Under the nose of a folding drone hangs a housing for two radios, which also serves as the front rest when the craft, up to 1.4 kg, lies folded on it and on two skids. Taking the flat underside of the body as z 0 and the rear screw pair as y 0, M3 inserts lie at (±26, 0) and (±20, 26), a 26 x 28 mm lead opening is centred at y 16, the camera mount starts at y 49, the skids reach z -21 about 126 mm behind, and the ground in normal standing is at z -26. It holds a 28 mm square, 10 mm high video transmitter (M2 holes on a 20 mm square, 1.5 W, needs moving air), a 24 x 30 x 6 mm telemetry radio, and three rearward antennas with 9 mm long 1/4-36 bulkhead threads and nuts 2 mm thick and 8 mm across flats; 50 a year.

This is a rest, a duct and an antenna bracket in one. It is printed in PETG on its sole, with supports under the rising rear slope and in the four screw wells, where the seats of the heads are ceilings.

The sole lies at z -21.4, level with the skids to within half a millimetre, and still 4.6 mm off the ground in normal standing. It is 2.4 mm thick because it takes the knocks; the side walls are 1.6 mm, but only 1 mm in the sunk panel along each upper edge.

Air enters through a 42 mm wide scoop in front. The transmitter stands just behind it on four posts, 5.6 mm above the sole, so air passes both its faces. It leaves by three 4 x 24 mm louvres in the rear slope or by the lead opening. The telemetry radio sits between two rails.

The rear wall is 6 mm thick: with the 2 mm nut it uses 8 of the 9 mm of antenna thread. Over a plain sloping floor the nuts could not be turned: their corners sweep 4.6 mm from the thread's axis, and at the wall such a floor lies only 4.3 mm below it. So the floor is sunk by 0.6 mm under each nut, which leaves 1 mm. Each nut must then be left with a flat upward: the body is only 4.5 mm above the axis, so a corner there would hold the housing off it by 0.1 mm. The mounting screws go in from below, through 6.4 mm wells, and bear on 3 mm of plastic.

The part in build123d (millimetres):

```python
"""Chin. Here the underside of the body is at z 26 and the rear screw pair at y 70."""

import math
from build123d import *

SIDES = (1, -1)
LEAD_IN = 0.3
PLAY = 0.3  # round a bought part in a printed seat
FLOOR_Z = 26
CHIN_Z, CHIN_SOLE = 4.6, 2.4
CHIN_FACETS = [
    [(0, 83, CHIN_Z), (0, 118, CHIN_Z), (20, 118, CHIN_Z)],
    [(0, 83, CHIN_Z), (0, 30, 17), (20, 30, 17)],
    [(0, 119, 3), (0, 105, 26), (20, 105, 26)],
    [(38, 55, 19), (38, 88, 19), (33.5, 88, 3)],
    [(38, 55, 19), (38, 88, 19), (34, 88, 26)],
    [(38, 88, 19), (32, 119, 3), (24, 105, 25)],
    [(38, 55, 19), (32, 30, 19), (31.5, 30, 26)],
]
CHIN_PANEL = [(44, 26), (52, 21), (86, 21), (92, 26)]
CHIN_REAR, CHIN_FRONT, CHIN_WALL = 30, 118, 1.6
CHIN_SCREWS = [(s * x, y) for x, y in ((20, 96), (26, 70)) for s in SIDES]
ROD_X = 26
ROD_Z = 21.5
LOLLIPOP_X = -14.5
SMA_LENGTH = 9
SMA_WALL = 6
SMA_NUT_ROOM = 9.8  # the nut's corners sweep a circle of 9.24
ANTENNA_X = (ROD_X, -ROD_X, LOLLIPOP_X)
SCOOP_W, LOUVRE, LOUVRE_PITCH = 42, (4, 24), 18  # air comes in at the front, passes the radios and leaves by the lead opening in the body or the louvres
TRANSMITTER_Y, TRANSMITTER_Z = 90, 12.6
RADIO, RADIO_AT = (24, 30, 6), (0, 60, 15.6)
TRANSMITTER_HOLES = [(10 * x, 10 * y) for x in SIDES for y in SIDES]  # M2 on a 20 mm square


def sided(point, side):
    return Vector(side * point[0], point[1], point[2])


def facet_plane(corners, side, inside):
    a, b, c = (sided(p, side) for p in corners)
    normal = (b - a).cross(c - a).normalized()
    return Plane(a, z_dir=normal if normal.dot(a - Vector(inside)) > 0 else -normal)


def faceted(facets, inside, y, z, wall=0):
    """The block that the facets and their mirror images enclose round the point inside, each set in by wall, between the limits y and z."""
    block = Solid.make_box(120, y[1] - y[0], z[1] - z[0], Plane((-60, y[0], z[0])))
    for corners in facets:
        for side in SIDES:
            plane = facet_plane(corners, side, inside).offset(-wall)
            if any(plane.z_dir.dot(Vector(v) - plane.origin) > 1e-4 for v in block.vertices()):
                block = block.split(plane, Keep.BOTTOM)
    return block


def grown(outline, margin):
    """The outline with every side moved out by margin."""
    points = [Vector(p) for p in outline]
    sides = list(zip(points, points[1:] + points[:1]))
    turn = math.copysign(90, sum(a.cross(b).Z for a, b in sides))
    normals = [(b - a).normalized().rotate(Axis.Z, -turn) for a, b in sides]
    return [p + (m + n) * margin / (1 + m.dot(n)) for p, m, n in zip(points, normals[-1:] + normals, normals)]


def prism(plane, outline, start, end, grow=0):
    """An outline on plane, grown by a margin and extruded from start to end along the normal."""
    with BuildPart() as part:
        with BuildSketch(plane.offset(start)):
            Polygon(*grown(outline, grow), align=None)
        extrude(amount=end - start)
    return part.part


def pair(shape):
    """A feature of the right side and its mirror image."""
    return [shape, shape.mirror(Plane.YZ)]


def block(x, y, z):
    return Solid.make_box(x[1] - x[0], y[1] - y[0], z[1] - z[0], Plane((x[0], y[0], z[0])))


def rod(d, start, way, length):
    return Solid.make_cylinder(d / 2, length, Plane(start, z_dir=way))


def bore(d, start, way, depth):
    """A hole with its lead-in, to be subtracted."""
    mouth = Solid.make_cone(d / 2 + LEAD_IN, d / 2, LEAD_IN, Plane(start, z_dir=way))
    return rod(d, start, way, depth) + mouth


inside = (0, 80, 18)
with BuildPart() as part:
    add(faceted(CHIN_FACETS, inside, (CHIN_REAR, CHIN_FRONT), (0, FLOOR_Z)))
    add(faceted(CHIN_FACETS, inside, (CHIN_REAR + SMA_WALL, CHIN_FRONT - 4), (CHIN_Z + CHIN_SOLE, FLOOR_Z + 1), CHIN_WALL), mode=Mode.SUBTRACT)
    with BuildSketch(Plane((0, TRANSMITTER_Y, CHIN_Z + CHIN_SOLE), x_dir=(1, 0, 0), z_dir=(0, -1, 0))):
        RectangleRounded(SCOOP_W, FLOOR_Z, 3, align=(Align.CENTER, Align.MIN))
    extrude(amount=TRANSMITTER_Y - CHIN_FRONT, mode=Mode.SUBTRACT)
    with BuildSketch():
        with Locations((0, RADIO_AT[1])), GridLocations(LOUVRE_PITCH, 0, 3, 1):
            SlotOverall(LOUVRE[1], LOUVRE[0], rotation=90)
    extrude(amount=FLOOR_Z, mode=Mode.SUBTRACT)
    add(pair(prism(Plane.YZ, CHIN_PANEL, 30, 45) - faceted(CHIN_FACETS[4:5], inside, (CHIN_REAR, 125), (0, FLOOR_Z + 1), 0.6)), mode=Mode.SUBTRACT)
    for x, y in CHIN_SCREWS:
        add(rod(9, (x, y, 0), (0, 0, 1), FLOOR_Z) & faceted(CHIN_FACETS, inside, (CHIN_REAR, 125), (0, FLOOR_Z), 0.5))
        add([rod(3.6, (x, y, 0), (0, 0, 1), FLOOR_Z), rod(6.4, (x, y, 0), (0, 0, 1), FLOOR_Z - 3)], mode=Mode.SUBTRACT)
    for x, y in TRANSMITTER_HOLES:  # posts, so that air passes both faces of the transmitter
        add(rod(5.6, (x, TRANSMITTER_Y + y, 0), (0, 0, 1), TRANSMITTER_Z) & faceted(CHIN_FACETS, inside, (CHIN_REAR, 125), (0, FLOOR_Z), 0.5))
        add(rod(1.8, (x, TRANSMITTER_Y + y, TRANSMITTER_Z), (0, 0, -1), 5.6), mode=Mode.SUBTRACT)
    rail = block((RADIO[0] / 2 - 5, RADIO[0] / 2 + 1.6), (RADIO_AT[1] - RADIO[1] / 2 - 1, RADIO_AT[1] + RADIO[1] / 2), (0, RADIO_AT[2] + 1))
    add(pair(rail & faceted(CHIN_FACETS, inside, (CHIN_REAR, 125), (0, FLOOR_Z), 0.5)))  # the telemetry radio's seat
    with Locations(RADIO_AT):
        Box(RADIO[0] + 2 * PLAY, RADIO[1] + 2 * PLAY, RADIO[2], align=(Align.CENTER, Align.CENTER, Align.MIN), mode=Mode.SUBTRACT)
    add([bore(6.7, (x, CHIN_REAR, ROD_Z), (0, 1, 0), SMA_LENGTH) for x in ANTENNA_X], mode=Mode.SUBTRACT)
    # the floor is sunk under the antenna nuts, so that they can be turned
    add([rod(SMA_NUT_ROOM, (x, CHIN_REAR + SMA_WALL, ROD_Z), (0, 1, 0), SMA_LENGTH - SMA_WALL) for x in ANTENNA_X], mode=Mode.SUBTRACT)

result = part.part
```
